- Gripping surface of a small roller; eight of them form the rim of a toy car's mecanum wheel.
- The wheel is 70 mm across. Roller axes lie 27.5 mm from the axle, at 45° to it.
- Measured from the roller's middle, the core below is a stiff barrel: 11.4 across at the middle, 10 across at ±12.25. There a collar of 10.7 begins at each end, tapering to 9.1 outward.
- The sleeve must go on by hand over a collar and must not creep or turn afterwards.
- One roller may carry 57 N on a hard floor.
- The wheel should run as round as the roller's length allows.
- 3.2 million a year.

At 3.2 million a year, glue or a second moulding shot on each roller is worth avoiding, so the sleeve holds by its own stretch. TPE gives grip and moulds fast.

The bore follows the core's barrel but is 0.3 mm smaller: 9.7 at the ends and 11.1 in the middle. That is about 3% of stretch. A 0.4 mm lead-in helps it over the coned collar, and the two collars then keep the 24.4 mm sleeve from creeping.

Outside it is 15 mm across in the middle and 12 at the ends. On a roller at 45° this keeps the wheel's outline within 0.3 mm of its 35 mm radius along the whole sleeve.

Ten grooves, 2.2 mm wide, run from a middle band of 1.6 mm toward each end and fade out just short of it. The mould parts at that band, so both sets of grooves draw along the axis without slides. Under the deepest groove about 0.75 mm of TPE remains.

The model, in build123d:

```python
"""Roller sleeve."""

import math
from build123d import *

DRAFT, RIB_DRAFT = 1.5, 0.6  # degrees
ROLLER_D, ROLLER_END_D, ROLLER_L = 15, 12, 24.4
GROOVES, GROOVE_W, GROOVE_FLOOR_R, BAND_W = 10, 2.2, 6.3, 1.6
CORE_D = 10
CORE_BELLY_D = 11.4
SLEEVE_GRIP = 0.3
SLEEVE_LEAD = 0.4


def slope(degrees):
    return math.tan(math.radians(degrees))


def rectangle(x0, x1, y0, y1):
    return [(x0, y0), (x1, y0), (x1, y1), (x0, y1)]


def inset(points, by):
    """A polygon with its sides moved inward: by one distance, or by one for each side."""
    sides = list(zip(points, points[1:] + points[:1]))
    turn = math.copysign(1, sum(a[0] * b[1] - b[0] * a[1] for a, b in sides))
    normals = [(turn * (a[1] - b[1]) / math.dist(a, b), turn * (b[0] - a[0]) / math.dist(a, b)) for a, b in sides]
    by = by if isinstance(by, list) else [by] * len(points)
    moved = []
    for k, (x, y) in enumerate(points):
        (ax, ay), (bx, by_), a, b = normals[k - 1], normals[k], by[k - 1], by[k]
        det = ax * by_ - ay * bx
        moved.append((x + (a * by_ - b * ay) / det, y + (ax * b - bx * a) / det) if abs(det) > 1e-6 else (x + a * ax, y + a * ay))
    return moved


def contour(points, blend=0.0, smooth=()):
    """A closed wire through points in space. It curves through those listed in smooth; the other corners are blended."""
    points = [Vector(p) for p in points]
    corners = [k for k in range(len(points)) if k not in smooth]
    runs = [(points + points)[a:b + 1] for a, b in zip(corners, corners[1:] + [corners[0] + len(points)])]
    sides = [Edge.make_line(*run) if len(run) == 2 else Edge.make_spline(run) for run in runs]
    if not blend:
        return Wire(sides)
    sides = [side.trim(cut := min(blend / side.length, 0.4), 1 - cut) for side in sides]
    bends = [Edge.make_bezier(a @ 1, run[-1], b @ 0) for a, b, run in zip(sides, sides[1:] + sides[:1], runs)]
    return Wire([edge for pair in zip(sides, bends) for edge in pair])


def prism(plan, z0, z1, draft=DRAFT, blend=0.0, wall=0.0, past=0.0):
    """The plan at z0, drawn up or down to z1 and narrowing by the draft. wall moves its sides in, past starts it before z0."""
    bowed = [k for k, (x, _) in enumerate(plan) if x == 0]
    ends = [(z0 - math.copysign(past, z1 - z0), wall - past * slope(draft)), (z1, wall + abs(z1 - z0) * slope(draft))]
    return Solid.make_loft([contour([(x, y, z) for x, y in inset(plan, by)], blend, bowed) for z, by in ends], ruled=True)


half, bore, belly = ROLLER_L / 2, (CORE_D - SLEEVE_GRIP) / 2, (CORE_BELLY_D - SLEEVE_GRIP) / 2
with BuildPart() as sleeve:
    with BuildSketch(Plane.XZ):
        with BuildLine():
            ThreePointArc((ROLLER_END_D / 2, -half), (ROLLER_D / 2, 0), (ROLLER_END_D / 2, half))
            ThreePointArc((bore, SLEEVE_LEAD - half), (belly, 0), (bore, half - SLEEVE_LEAD))
            for way in (1, -1):
                Polyline((ROLLER_END_D / 2, way * half), (bore + SLEEVE_LEAD, way * half), (bore, way * (half - SLEEVE_LEAD)))
        make_face()
    revolve(axis=Axis.Z)
    groove = rectangle(GROOVE_FLOOR_R, ROLLER_D, -GROOVE_W / 2, GROOVE_W / 2)
    with PolarLocations(0, GROOVES, 180 / GROOVES):
        add([prism(groove, way * BAND_W / 2, way * half, -RIB_DRAFT) for way in (1, -1)], mode=Mode.SUBTRACT)

result = sleeve.part
```
